Inside each rubber track of a robot runs a beam that carries the road wheels; 240 are needed a year. With x from the hull's rear wall and heights from the ground, it holds four axles of 26.8 mm diameter at x 232, 432, 632 and 832, height 91; is held by two 40 mm square stubs at x 332 and 732, height 115; bears a 40 mm square roller post on top at x 532; and at x 880 joins the idler's guide, a 50 mm square tube with 4 mm walls centred at height 115. Wheels turn 28 mm to each side of its middle, the sprocket's teeth reach x 170, any wheel may take 2,400 N, and mud and water get in everywhere.

The guide ahead is 50 x 4 square tube, so the beam is the same tube in S355 and the two butt wall to wall. That leaves 3 mm to the wheels on each side. It is sawn to 675 mm, from x 205 to 880.

The axles lie 24 mm below the tube's axis, almost at its lower face. Each gets a 27 mm saddle, open below, and is welded in. A wheel load between the stubs, 100 mm from one, bends the beam with 2,400 x 100 x 300 / 400 = 180 N m. Counting only the metal above the saddle, that is about 80 MPa. The rear axle overhangs its stub by 100 mm, but its 240 N m there meet nearly the whole tube, at about 30 MPa.

The welded axles dam the tube, so each of the three bays between them has a 12 mm drain in the bottom. A fourth hole, in the top, drains the roller post. The saddles are milled: their centres lie only 1 mm above the tube's lower face, so a drill would cut air with nearly half its width and run off. The drains are drilled. One jig holds the tube for both.

The part in CadQuery (millimetres):

```python
"""Wheel beam. The origin is on the tube's axis, level with the hull's rear wall."""

import cadquery as cq

CARCASS, TREAD_H = 12, 14
RUN_Z = TREAD_H + CARCASS  # the face that the wheels roll on
ROAD_D = 130
IDLER_D = 178
ROAD_X = [232 + 200 * k for k in range(4)]
ROAD_Z, IDLER_Z = RUN_Z + ROAD_D / 2, RUN_Z + IDLER_D / 2
ROLLER_X = (ROAD_X[1] + ROAD_X[2]) / 2
AXLE_HOLE = 27
BEAM, BEAM_WALL, BEAM_R = 50, 4, 8  # EN 10219 tube
BEAM_REAR = 205
GUIDE_REAR = 880
DRAIN_D = 12
DRAIN_X = [(a + b) / 2 for a, b in zip(ROAD_X, ROAD_X[1:])]  # the welded axles dam the beam, so each bay has a drain

beam = (
    cq.Workplane("YZ", origin=(BEAM_REAR, 0, 0))
    .rect(BEAM, BEAM)
    .extrude(GUIDE_REAR - BEAM_REAR)
    .edges("|X")
    .fillet(BEAM_R)
    .faces("<X or >X")
    .shell(-BEAM_WALL)
)

# saddles for the road axles
saddles = (
    cq.Workplane("XZ")
    .pushPoints([(x, ROAD_Z - IDLER_Z) for x in ROAD_X])
    .circle(AXLE_HOLE / 2)
    .extrude(BEAM, both=True)
)
# drains the post
post_drain = cq.Workplane("XY").center(ROLLER_X, 0).circle(DRAIN_D / 2).extrude(BEAM)
drains = cq.Workplane("XY").pushPoints([(x, 0) for x in DRAIN_X]).circle(DRAIN_D / 2).extrude(-BEAM)

result = beam.cut(saddles).cut(post_drain).cut(drains)
```
